- People hit a robot's emergency stop hard. This part backs up the thin cover that the button is mounted in.
- Load: a 200 N blow on the button, straight inward.
- Cover: 3 mm plastic with a 22.5 mm hole. Its inner face is slightly hollow: 50 mm from the hole's centre it lies further into the robot, by about 1.5 mm above, 0.8 mm at the sides and 0.1 mm below.
- Button: 22 mm thread, usable for 16 mm behind the cover's outer face. Its nut is 4 mm thick, 27 across flats, and needs a flat seat.
- Nothing else is fixed to the cover within 80 mm of the hole.
- 60 a year.

A disc 100 mm across is bonded behind the cover, which carries the blow well away from the hole. At the middle it is nearly 4 mm thick, so cover and disc together measure 6.9 mm instead of 3. Bending stress falls with the square of thickness, so near the button it drops to about a fifth.

One face follows the hollow of the cover, less 0.1 mm for adhesive, so the bond is even. The cover curves in more above the button than below, so the disc fits one way up only: its thinnest edge, about 2.4 mm against 3.8 mm opposite, goes to the top. The other face is flat and gives the nut its seat. Cover, disc and nut take up 11 mm of the 16 mm thread. The hole is 22.5 mm, like the cover's.

It is printed solid in ASA, the flat face down, in thin layers that follow the shallow curve closely.

CAD program (CadQuery, mm):

```python
"""Stop pad. Spreads a blow of 200 N on the stop button: 20 MPa in the cover, which is the robot's tail.

The flat face lies at z = 0, about the hole's centre; z points out of the robot, and y up.
"""

import math
import cadquery as cq

WALL = 3
BOND_LINE = 0.1
CREASE = 198
OUTLINE = [
    (-375, 200, 38, 140), (-380, 300, 38, 142), (-379, 400, 37, 145), (-371, 480, 32, 145),
    (-351, 547, 28, 135), (-320, 600, 25, 119), (-282, 645, 21, 99), (-231, 685, 16, 76),
    (-174, 712, 12, 57), (-100, 727, 10, 47), (0, 729, 10, 46), (150, 728, 10, 46),
    (280, 726, 10, 45), (338, 723, 10, 44), (380, 706, 10, 43), (397, 665, 11, 44),
    (399, 610, 12, 48), (397, 520, 12, 52), (392, 400, 12, 54), (385, 290, 12, 54), (372, 200, 12, 54),
]
STOP = (0, 600)


RUN = [0.0]
for a, b in zip(OUTLINE, OUTLINE[1:]):
    RUN.append(RUN[-1] + math.dist(a[:2], b[:2]))


def crease_normals():
    crease = cq.Edge.makeSpline([cq.Vector(0, y, z) for y, z, *_ in OUTLINE], parameters=RUN)
    return [cq.Vector(1, 0, 0).cross(crease.tangentAt(t, mode="parameter")) for t in RUN]


def side_view(x, offsets, foot):
    """The crease, moved outward row by row and closed at the height foot."""
    points = [cq.Vector(x, y, z) + normal * by for (y, z, *_), normal, by in zip(OUTLINE, crease_normals(), offsets)]
    chin, tail = points[0], points[-1]
    below = cq.Wire.makePolygon([tail, cq.Vector(x, tail.y, foot), cq.Vector(x, chin.y, foot), chin])
    return cq.Wire.assembleEdges([cq.Edge.makeSpline(points, parameters=RUN), *below.Edges()])


def crown_offsets(x, depth):
    return [crown * (1 - (x / CREASE) ** 2) - depth * math.hypot(1, 2 * crown * x / CREASE**2) for _, _, crown, _ in OUTLINE]


def crown_section(x, depth):
    return side_view(x, crown_offsets(x, depth), 170 - depth)


def crown_body(depth=0):
    """Nose, roof and tail as one solid, this deep under the skin."""
    past = CREASE + 10 + depth
    return cq.Solid.makeLoft([crown_section(x, depth) for x in (-past, 0, past)])


def on_tail(x, z, offset=0):
    """The plane that touches the tail at (x, z), moved outward by offset, with z outward and x level."""
    body = crown_body()
    start = cq.Vector(x, 500, z)
    inside = cq.Edge.makeLine(start, cq.Vector(x, 0, z)).intersect(body)
    point = min((v.Center() for v in inside.Vertices()), key=lambda p: (p - start).Length)
    skin = body.facesIntersectedByLine(start, cq.Vector(0, -1, 0), direction="AlongAxis")[0]
    normal = skin.normalAt(point)
    return cq.Plane(point + normal * offset, cq.Vector(0, 0, 1).cross(normal), normal)


SWITCH_HOLE = 22.5
BACKING = 4

seat = on_tail(*STOP, offset=-WALL - BACKING)
inner_skin = crown_body(WALL + BOND_LINE).moved(cq.Location(seat).inverse)

result = (
    cq.Workplane("XY")
    .circle(100 / 2)
    .circle(SWITCH_HOLE / 2)
    .extrude(2 * BACKING)
    .intersect(cq.Workplane(obj=inner_skin))
)
```
